- Carries a magnet, 4 mm in diameter and 2 mm thick, past a sensor once a turn, to give a rotary stage its home position.
- Datum: the turntable's axis, and a flat seat on the turntable that faces up.
- Seat: in a pocket 16.6 mm wide with 4 mm corner radii, starting 61.7 mm from the axis and open outward past the turntable's 92 mm edge. Two M3 threads lie 68 and 77 mm from the axis.
- Above the seat another ring leaves 6 mm of height.
- Sensor: its top lies 1.5 mm below the seat's level, from 93 to 107 mm out. It senses the magnet at 98 mm.
- Speed up to 60 rpm, in a clean room. The magnet must not fall out onto the sensor.
- 60 needed a year.

The tab must reach past the turntable's edge and not disturb the magnet's field, so it is aluminium. A flat outline suits laser cutting from 3 mm sheet 6061, followed by drilling, milling of the magnet's hole and black anodising.

It is 16 mm wide with 4 mm corners, which leaves 0.3 mm in the pocket. It runs from 62 to 103 mm, so 3 mm of metal remains outside the magnet's hole.

The magnet is bonded into a flat-bottomed blind hole 2 mm deep, milled from above, since a drill's point would run 1.2 mm deeper and pierce the floor. The 1 mm floor left under it keeps it off the sensor if the bond fails, and puts it 2.5 mm from the sensor's top.

Two countersunk M3 screws hold the tab. Their 6.9 mm sinks are 1.75 mm deep, so the heads stay within the sheet and clear of the ring above.

The model, in FreeCAD:

```python
"""Home tab, modelled upside down: z = 0 is its top face, and the face at z = TAB_T lies on the seat.
x runs outward from its inner end, which is TAB_ROOT from the turntable's axis."""

import FreeCAD as App
import Part
from FreeCAD import Vector

BOND = 0.1
CLEAR = {3: 3.4, 4: 4.5, 5: 5.5, 6: 6.6}  # ISO 273, medium
COUNTERSINK = 6.9  # for ISO 10642 M3
TAB_W = 16
TAB_T = 3
TAB_TIP = 103
TAB_R = 4
TAB_ROOT = 62
TAB_SCREWS = (68, 77)
MAGNET_AT = 98
MAGNET_D = 4
MAGNET_H = 2

tab = Part.makeBox(TAB_TIP - TAB_ROOT, TAB_W, TAB_T, Vector(0, -TAB_W / 2, 0))
corners = [e for e in tab.Edges if e.BoundBox.ZLength > TAB_T / 2]
tab = tab.makeFillet(TAB_R, corners)

# 90 degree countersinks, open at the top face
sink_depth = (COUNTERSINK - CLEAR[3]) / 2
for r in TAB_SCREWS:
    at = Vector(r - TAB_ROOT, 0, 0)
    tab = tab.cut(Part.makeCylinder(CLEAR[3] / 2, TAB_T, at))
    tab = tab.cut(Part.makeCone(COUNTERSINK / 2, CLEAR[3] / 2, sink_depth, at))

# magnet pocket, also from the top face
tab = tab.cut(
    Part.makeCylinder((MAGNET_D + BOND) / 2, MAGNET_H, Vector(MAGNET_AT - TAB_ROOT, 0, 0))
)

result = tab
Part.show(result)
```
